- Job: the front-to-back base member under one side of a tool holder rack. Distances run from the rack's front plane and from the floor.
- Below: a 4 mm sole plate, 40 wide, from 4 to 606 mm, closing the underside.
- On top, at 40 mm height: M8 bolts on the centreline at 96.8 (brace), 317, 435 and 553 (upright's foot) and 588 mm (rear fitting).
- In front: a 4 mm fitting fills 0 to 4 mm, with one M8 bolt at 22 mm height.
- Behind: the rear fitting's upright leg starts at 606 mm, with a 4 mm inside bend radius at its top.
- No spanner reaches inside once the sole is on.
- Load: 3.1 kN down, acting at 336 mm. An uneven floor may touch only the two ends.
- Oil and coolant drip on it; it must not rust, inside or out.
- 1000 a year.

The brief fixes the top face and a closed underside, so the runner is a channel with its legs down, 40 wide and 36 deep, which the sole, stitch-welded on, turns into a box. It is laser-cut from 2 mm S235 and folded.

On a floor that touches only the ends, the load gives 3.14 kN × 332 × 270 / 602 = 467 N m. Through a nut hole the box has about 3,200 mm³ of section modulus, so it sees about 145 MPa against a yield of 235.

The front end is folded shut and its two corners are welded, because a bolt pulls on that face. The rear end stays open, so that the box drains when it is powder-coated. Powder hardly reaches deep inside, so rust there is to be tested. The end stops at 600.8 mm, 5.2 short of the fitting's leg and clear of its bend.

All six holes are 10.6 mm, for the pilots of M8 weld nuts fitted before the sole closes the box.

CAD program (build123d, mm):

```python
"""Runner. Closed in front; the rear end, at x = 0, drains in coating and is then capped by a corner fitting."""

from math import cos, radians
from build123d import *

SHEET = 2
PLATE = 4
RELIEF_R, CORNER_R = 1, 2
NOTCH = 2 * SHEET + 1.2  # a relief reaches past the bend
SEAM = SHEET + 0.2  # a tray's walls stop short of each corner, and the weld lies sunk between their edges
NUT_HOLE = 10.6
DEPTH = 610
POST_D = 200
POST_Y = 435
POST_FRONT = POST_Y - POST_D / 2
RUNNER_L, RUNNER_W, RUNNER_H = DEPTH - 2 * PLATE - NOTCH, 40, 40  # it ends short of the rear fitting's bend
RUNNER_D = RUNNER_H - PLATE  # the channel stands on its sole
FOOT_BOLTS = (-118, 0, 118)
BRACE_L = 310
BRACE_ANGLE = 45
BRACE_BOLT = 18
BRACE_RUN = BRACE_L * cos(radians(BRACE_ANGLE))
BRACE_Y = POST_FRONT - SHEET / 2 - BRACE_RUN
FITTING_BOLT = 22


def folded(points, t=SHEET):
    """Section of a folded sheet, from the corners of its middle line."""
    with BuildSketch() as section:
        with BuildLine():
            FilletPolyline(*points, radius=1.5 * t)
        trace(line_width=t)
    return section.sketch


def channel(width, depth):
    """Channel section by its outside sizes, legs down."""
    x = (width - SHEET) / 2
    return folded([(-x, -depth), (-x, -SHEET / 2), (x, -SHEET / 2), (x, -depth)])


def flange_corners(part):
    """The free corners of the flanges that hang from a face at z = 0."""
    return [e for e in part.edges() if round(e.length, 3) == SHEET and e.center().Z < -NOTCH - CORNER_R]


def tray(length, width, depth, tab):
    """Channel along x, its face at z = 0, with a tab folded down at each end and closed corners."""
    with BuildPart() as part:
        with BuildSketch(Plane.YZ):
            add(channel(width, depth))
        extrude(amount=length / 2 - NOTCH, both=True)
        with BuildSketch(Plane.XZ):
            add(channel(length, tab))
        extrude(amount=width / 2 - NOTCH, both=True)
        fillet(part.edges().filter_by(Axis.Z).sort_by_distance((0, 0, 0))[:4], RELIEF_R)
        hanging = (Align.CENTER, Align.CENTER, Align.MAX)
        with Locations((0, 0, -NOTCH)):
            with GridLocations(0, width - SHEET, 1, 2):
                Box(length - 2 * SEAM, SHEET, depth - NOTCH, align=hanging)
            with GridLocations(length - SHEET, 0, 2, 1):
                Box(SHEET, width - 2 * SEAM, tab - NOTCH, align=hanging)
        fillet(flange_corners(part), CORNER_R)
    return part.part


RUNNER_NUTS = [y - PLATE - RUNNER_L
               for y in (BRACE_Y - BRACE_BOLT, *(POST_Y + y for y in FOOT_BOLTS), DEPTH - FITTING_BOLT)]

with BuildPart() as runner:
    add(tray(2 * RUNNER_L, RUNNER_W, RUNNER_D, RUNNER_D))
    split(bisect_by=Plane.YZ, keep=Keep.BOTTOM)
    with Locations(*[(x, 0) for x in RUNNER_NUTS]):
        Hole(NUT_HOLE / 2)
    with Locations(Location((-RUNNER_L, 0, PLATE - FITTING_BOLT), (0, -90, 0))):
        Hole(NUT_HOLE / 2, SHEET)

result = runner.part
```
